A small cutting jaw on a demonstration rover hangs on a pin and must be able to swing back when it meets a stone. This part gives it its front rest, its rear stop and an anchor for its return spring. Datum: x from the jaw's centre, y aft, z up (mm).

- It is screwed under a shelf at z 130, between lugs 12.6 apart, with two 2 mm screws at x ±3.4, y 175. The shelf runs from y 163 to 189.
- The jaw's pin is at y 167.5, z 125.
- At rest the jaw's nose, 4 wide, bears forward on this part at y 164, z 103.
- After 8° of swing the jaw's back must be stopped at y 187, z 111.
- The spring's hook, 0.4 wire, is anchored at x -9.3, z 113 and pulls aft with up to 3.8 N.
- The stop takes 14 N.
- It is seen by visitors indoors and must stay bright without care. Ten a year.

Rest, stop and fixing form a U open at the bottom, which is a strip with two bends. I cut it from 1 mm 304 stainless and bend it; it stays bright without paint.

The neck is 12 mm wide, so the lugs locate it with 0.3 mm on each side and the screws only hold it. The front leg runs down to z 99, past the nose's contact at 103, and tapers to 5 mm at its foot. Between z 108 and 118 it widens to 22 mm to reach the spring. The hook passes a 1 mm hole and bears on the 1.2 mm of metal outside it.

The rear lip ends at z 111, where the jaw's back meets it after 8°. With 14 N some 18 mm below the bend, the moment is 250 N mm. Over 12 × 1² / 6 = 2 mm³ that is 125 MPa, which 304 takes; about twice the force would bend it. Two upright slots, 10 by 2.6 mm, pierce the front.

The model, in OpenSCAD:

```openscad
// Picker plate.

$fn = 96;

M2_CLEAR = 2.2;
N20_H = 10;
HEAD_Z = 130;
HEAD_X = 6;
HEAD_SCREW_X = 3.4;
HEAD_SCREW_Y = 175;
// the plate's rear lip ends the release
PLATE_T = 1;
PLATE_Y = 163;
PLATE_FOOT = 99;
LIP_Z = 111;
SHOULDER_X = 11;
SHOULDER_ZS = [108, 118];
PLATE_FOOT_X = 2.5;
PIN_Y = 167.5;
PIN_Z = 125;
TILT = 6;
RELEASE = 8;
CUTTER_Y = 9;
SLEEVE_WALL = 1.3;
SPRING_Z = 113;
HOOK_X = -9.3;
PLATE_BACK = PLATE_Y + PLATE_T;
SLEEVE_BACK = N20_H / 2 + 0.2 + SLEEVE_WALL;
RELEASED = TILT + RELEASE;
LIP_Y = PIN_Y + (CUTTER_Y + SLEEVE_BACK) / cos(RELEASED) + (PIN_Z - LIP_Z) * tan(RELEASED);
STRIP_Z = SHOULDER_ZS[1] + 2;  // the front end of the bent strip
FILLET = 1.5;
eps = 0.01;

// An arch over both legs of the strip, drawn in from its outside by inset.
module arch(inset) {
    bend = 2 * PLATE_T;
    hull() {
        for (y = [PLATE_Y + bend, LIP_Y + PLATE_T - bend])
            translate([y, HEAD_Z - bend]) circle(bend - inset);
        translate([PLATE_Y + inset, LIP_Z - inset])
            square([LIP_Y + PLATE_T - PLATE_Y - 2 * inset, PLATE_T]);
    }
}

// The section of the sheet, bent at an inner radius of one thickness.
module bent_strip() {
    difference() {
        arch(0);
        arch(PLATE_T);
        translate([PLATE_Y - eps, LIP_Z - eps])
            square([PLATE_T + 2 * eps, STRIP_Z - LIP_Z + eps]);
    }
}

// The plate from the front, its neck drawn out to the height top.
module picker_plate_outline(top) {
    half = [
        [PLATE_FOOT_X, PLATE_FOOT],
        [HEAD_X, SHOULDER_ZS[0]],
        [SHOULDER_X, SHOULDER_ZS[0]],
        [SHOULDER_X, SHOULDER_ZS[1]],
        [HEAD_X, SHOULDER_ZS[1]],
        [HEAD_X, top]
    ];
    difference() {
        offset(r = -FILLET) offset(r = 2 * FILLET) offset(delta = -FILLET)
            polygon(concat(half, [for (i = [len(half) - 1 : -1 : 0]) [-half[i][0], half[i][1]]]));
        for (x = [-3, 3])
            hull()
                for (s = [-1, 1])
                    translate([x, SPRING_Z + s * (10 - 2.6) / 2]) circle(d = 2.6);
        // the spring's hook
        translate([HOOK_X, SPRING_Z]) circle(PLATE_T / 2);
    }
}

difference() {
    union() {
        rotate([90, 0, 90])
            linear_extrude(2 * HEAD_X, center = true) bent_strip();
        // the neck's rounded top end lies within the strip
        translate([0, PLATE_BACK, 0]) rotate([90, 0, 0])
            linear_extrude(PLATE_T) picker_plate_outline(STRIP_Z + 2 * FILLET);
    }
    for (s = [1, -1])
        translate([s * HEAD_SCREW_X, HEAD_SCREW_Y, HEAD_Z - PLATE_T - eps])
            cylinder(d = M2_CLEAR, h = PLATE_T + 2 * eps);
}
```
